Each arm of a stunt toy swings on a hollow pivot, which also receives the swing drive; 400,000 are needed a year. Distances z run outward from the toy's middle plane. A 12-tooth pinion, module 0.8, profile shift +0.3, drives it at 3:1 from 19.68 mm away, its teeth spanning z = 23.8 to 29. The pivot turns in an ABS bore that starts at z = 29.3 with 18.3 mm and tapers to 17.9 mm at z = 46. The arm seats at z = 49 with two 2.6 × 10 screws through its 1.25 mm wall, 6.3 mm either side of the axis. Between them two curved dogs, 4 mm high and 2.5 mm wide, follow the same radius over 104° each. Inside, a 4.5 mm shaft has a 7 mm journal to support, from a gear at z = 24.3 to z = 28.3. Held fast, the arm brings 0.57 N m; a wheel at z = 77 adds 7 N.

A held arm puts the whole 0.57 N m on one tooth: 0.57 / 0.0144 = 40 N. That calls for a tough material that also slides on ABS, so gear and pivot are one moulding in PA6.

The ratio gives 36 teeth. The centres are 0.48 mm longer than standard, so these teeth too are shifted outward by 0.3 module, which thickens their roots. With 3.9 mm of face and a form factor of 0.38 the stress is 40 / (3.9 × 0.8 × 0.38) = 34 MPa. That is high for moist nylon, so the roots are rounded to 0.3 mm.

The journal is 18 mm at the gear and tapers with its bore, keeping 0.3 mm of clearance. The gear's face stops it from being pulled out. Inside, 7.2 mm supports the shaft's journal, and the rest of the way is clear.

Two curved pockets take the arm's dogs, so the screws only clamp. The pockets run on almost to the gear's far face, which leaves walls of 1.2 to 1.6 mm instead of a thick core that would shrink out of round.

CAD program (CadQuery, mm):

```python
"""Arm sleeve. The arm's hollow pivot; the arm points along +x. Its teeth are shifted outward, since one sleeve alone bears the whole 0.57 N m when its arm is held."""

import math
import cadquery as cq

BOSS_DRAFT = 0.6
LARGE_PILOT = 2.2
LAYERS = [(14.5, 17.1), (17.9, 20.5), (21.3, 24.3), (25.1, 29)]
HEAVY = 0.8
SLEEVE = 36
SHIFT, THINNING = 0.3, 0.15  # profile shift of pinions and arm sleeves; backlash, in modules
ROOT_ROUND = 0.38  # radius at the tooth roots of the swing drive's last pair, in modules
HUB_BORE = 7.2
SLEEVE_D = 18
SLEEVE_BOLTS = 6.3
SLEEVE_DOG = 52


def step(at, length, angle):
    return (at[0] + length * math.cos(math.radians(angle)), at[1] + length * math.sin(math.radians(angle)))


ARM_IN = 49


def tan(degrees):
    return math.tan(math.radians(degrees))


def post(d, z0, z1, at=(0, 0), draft=BOSS_DRAFT):
    """A round boss or hole, d across at z0, narrowing toward z1."""
    high = abs(z1 - z0)
    way = cq.Vector(0, 0, 1 if z1 > z0 else -1)
    return cq.Solid.makeCone(d / 2, d / 2 - high * tan(draft), high, cq.Vector(*at, z0), way)


def turned(profile):
    """A profile of (radius, z) points, turned about z."""
    return cq.Workplane("XZ").polyline(profile).close().revolve(360, (0, 0), (0, 1))


def mouth(d, z, way, at=(0, 0), size=0.35):
    """The lead-in of a hole that opens at z and runs along way."""
    return post(d + 2 * size, z, z + way * size * 1.5, at, 45)


def teeth(count, module, shift, rounded):
    """The outline of involute teeth of 20 degrees, one on +x."""
    pitch, angle = module * count / 2, math.radians(20)
    base, root, tip = pitch * math.cos(angle), pitch - module * (1.25 - shift), pitch + module * (1 + shift)
    thick = math.pi / 2 + 2 * shift * math.tan(angle) - THINNING * 0.8

    def involute(a):
        return math.tan(a) - a

    def spot(k, r, side):
        half = math.degrees(thick / count + involute(angle) - involute(math.acos(base / r)))
        return step((0, 0), r, k * 360 / count + side * half)

    middle = (root + tip) / 2
    outline = cq.Workplane("XY").moveTo(*spot(0, root, -1))
    for k in range(count):
        if k:
            outline = outline.lineTo(*spot(k, root, -1))
        outline = (
            outline.threePointArc(spot(k, middle, -1), spot(k, tip, -1))
            .lineTo(*spot(k, tip, 1))
            .threePointArc(spot(k, middle, 1), spot(k, root, 1))
        )
    wire = outline.close().val()
    roots = [v for v in wire.Vertices() if math.isclose(math.hypot(v.X, v.Y), root, abs_tol=1e-5)]
    return wire.fillet2D(rounded * module, roots)


def sleeve_pocket(z0, z1):
    """A kidney pocket in the sleeve's end."""
    a, b = 90 - SLEEVE_DOG, 90 + SLEEVE_DOG

    def kidney(half, z):
        def at(r, angle):
            return step((0, 0), r, angle)

        def cap(angle, way):
            return step(at(SLEEVE_BOLTS, angle), half, angle + 90 * way)

        out, within = SLEEVE_BOLTS + half, SLEEVE_BOLTS - half
        return (
            cq.Workplane("XY", origin=(0, 0, z))
            .moveTo(*at(out, a))
            .threePointArc(at(out, 90), at(out, b))
            .threePointArc(cap(b, 1), at(within, b))
            .threePointArc(at(within, 90), at(within, a))
            .threePointArc(cap(a, -1), at(out, a))
            .close()
            .val()
        )

    pocket = cq.Solid.makeLoft([kidney(1.3, z0), kidney(1.3 - (z0 - z1) * tan(BOSS_DRAFT), z1)], True)
    return cq.Workplane(obj=pocket)


z0, z1 = LAYERS[3]
sleeve = (
    cq.Workplane("XY", origin=(0, 0, z0))
    .add(teeth(SLEEVE, HEAVY, SHIFT, ROOT_ROUND).translate(cq.Vector(0, 0, z0)))
    .toPending()
    .extrude(z1 - z0)
    .union(cq.Workplane(obj=post(SLEEVE_D, z1, ARM_IN)))
)
sleeve = sleeve.cut(
    turned([
        (SLEEVE_D / 2 + 0.3, z0),
        (SLEEVE_D / 2 + 2.6, z0),
        (SLEEVE_D / 2 + 2.4, z1 - 1.8),
        (SLEEVE_D / 2 + 0.5, z1 - 1.8),
    ])
)

pocket = sleeve_pocket(ARM_IN, z0 + 2)
sleeve = sleeve.cut(pocket).cut(pocket.rotate((0, 0, 0), (0, 0, 1), 180))

bore = cq.Workplane("XY", origin=(0, 0, z0)).circle(HUB_BORE / 2).extrude(z1 + 0.5 - z0)
sleeve = sleeve.cut(bore).cut(mouth(HUB_BORE, z0, 1)).cut(post(HUB_BORE + 0.5, ARM_IN, z1 + 0.5))

for s in (1, -1):
    sleeve = sleeve.cut(post(LARGE_PILOT, ARM_IN, ARM_IN - 9.5, (s * SLEEVE_BOLTS, 0)))
    sleeve = sleeve.cut(post(2.6, z0, ARM_IN - 11, (s * SLEEVE_BOLTS, 0)))

result = sleeve
```
